The mixing tank in our gas cart has a pressure dial and a relief valve, which share a tee above and to the right of the tank. This pipe joins the tank to that tee.

Coordinates start on the floor under the cart's middle, with x to the right, y to the rear and z up. The tank's port has its mouth at (144, 148, 467.3) mm and opens to the right. The tee's lower mouth is at (187, 148, 586) mm and opens downward. Both are double-ferrule fittings for 6.35 mm tube and take it in by 15.2 mm.

A second pipe leaves the tank alongside at y = 172 and turns forward at x = 215.

Gases are argon, nitrogen, hydrogen and methane. The relief valve opens at 1 bar. In normal running no gas flows here, and the dial must show the tank's own pressure. Room temperature, 60 pipes a year.

Both mouths lie in one upright plane and their axes cross at a right angle, so a single bend connects them. That keeps the pipe in its own plane, 24 mm from the neighbour at y = 172 and 28 mm from it at x = 215, measured between axes.

I bend it from 6.35 mm tube in 316L, which suits the ferrules and stays clean with all four gases. An elbow fitting would add two more joints that could leak hydrogen. The 0.9 mm wall is far more than the pressure needs: at 1 bar the hoop stress is 0.1 x 6.35 / 1.8 = 0.35 MPa.

The bend has a radius of 15 mm on the centre line. It starts 28 mm outside the tank's fitting, so the ferrules close on tube that is still round and straight, and there is room for the nut to slide back.

With no flow there is no pressure drop along the pipe, so the dial reads the tank truly.

The part in FreeCAD (millimetres):

```python
"""Riser pipe."""

import FreeCAD as App
import Part
from FreeCAD import Vector

DIAL_AT = (187, 613)
TANK_VENT, TEE_PORT = DIAL_AT, 27  # x and z of the tee's middle, straight behind the dial, and the reach from there to each mouth
GAS_DECK_Z = 400
MFC_AXIS = 12.7
TANK_D = 80
TANK_L = 140
TANK_X = 50
TANK_Y = 160
TANK_PORT = 12
TANK_DROP = TANK_D / 2 - MFC_AXIS
PIPE_D, PIPE_WALL, PIPE_R, PIPE_IN = 6.35, 0.9, 15, 15.2  # 1/4 inch tube; it enters a double-ferrule fitting by 0.60 inch, to the shoulder
PIPE_BORE = PIPE_D - 2 * PIPE_WALL
CONNECTOR_L = 24
X, Y, Z = Vector(1, 0, 0), Vector(0, 1, 0), Vector(0, 0, 1)

TANK_SEAT = TANK_L / 2 + CONNECTOR_L - PIPE_IN
TANK_OUT_Z = GAS_DECK_Z + TANK_D / 2 + TANK_DROP
TEE_Y, TEE_SEAT = TANK_Y - TANK_PORT, TEE_PORT - PIPE_IN
TANK_TEE = Vector(TANK_VENT[0], TEE_Y, TANK_VENT[1])

# the corners of the centre line
start = Vector(TANK_X + TANK_SEAT, TEE_Y, TANK_OUT_Z)
corner = Vector(TANK_TEE.x, TEE_Y, TANK_OUT_Z)
end = TANK_TEE - Z * TEE_SEAT


def bent_rod(d):
    """A level run, a quarter bend and a rise along the centre line."""
    bend_start, bend_end = corner - X * PIPE_R, corner + Z * PIPE_R
    level = Part.makeCylinder(d / 2, bend_start.x - start.x, start, X)
    section = Part.Face(Part.Wire(Part.makeCircle(d / 2, bend_start, X)))
    bend = section.revolve(bend_start + Z * PIPE_R, Y * -1, 90)
    rise = Part.makeCylinder(d / 2, end.z - bend_end.z, bend_end, Z)
    return level.multiFuse([bend, rise]).removeSplitter()


pipe = bent_rod(PIPE_D).cut(bent_rod(PIPE_BORE))

result = pipe
Part.show(result)
```
